A vacuum cup's rubber face needs a stiff backing, so that it can be changed as one piece. The backing lies flat against a disc, and that face is the datum. From the disc a round boss, 20 mm across, stands 2.5 mm into the backing to centre it. Four M4 x 8 socket screws on a 55 mm circle come from the rubber side, and 5 mm of each must enter the disc. An O-ring in the disc's face, in a groove from 64.4 to 69.6 mm across, seals against the backing, with vacuum inside it. The rubber's back is 80 mm across and must grip the backing for good. The pull test puts 1,000 N through the four screws. Yearly need is 2,000 pieces.

An 8 mm screw with 5 mm in the disc leaves 3 mm, so this is 3 mm sheet. 5052-H32 aluminium is light, and a flat outline with round holes is a plain laser job that needs no tool.

The outside is 72 mm, which covers the O-ring's groove with 1.2 mm to spare all round and leaves a rim of rubber outside it. The 20.3 mm bore slips over the 20 mm boss. The screw holes are 4.5 mm, and each screw carries 1,000 / 4 = 250 N in the pull test.

Eight 5 mm holes on a 44 mm circle let the rubber flow in and key itself against sideways drag. In a straight pull the bond holds it. They are turned 22.5 degrees from the screws, which keeps them clear of the heads. Every hole lies inside the O-ring, so none of them opens a leak to the outside.

The model, in OpenSCAD:

```openscad
// Pad plate. Carries the pad and bears on the disc, metal on metal. Origin: the middle of its underside, which faces the rubber; the datum face, on the disc, is the top at z = 3.

$fn = 96;

plate_d = 72;
plate_t = 3;
plate_bore = 20.3;
key_holes = 8;  // the rubber keys into them
key_hole_d = 5;
key_circle = 44;
pad_screws = 4;
pad_circle = 55;
screw_clear_d = 4.5;
key_turn = 180 / key_holes;

module polar_holes(circle_d, count, hole_d, turn = 0) {
    for (i = [0 : count - 1])
        rotate(turn + i * 360 / count)
            translate([circle_d / 2, 0])
                circle(d = hole_d);
}

linear_extrude(height = plate_t)
    difference() {
        circle(d = plate_d);
        circle(d = plate_bore);
        polar_holes(pad_circle, pad_screws, screw_clear_d);
        polar_holes(key_circle, key_holes, key_hole_d, key_turn);
    }
```
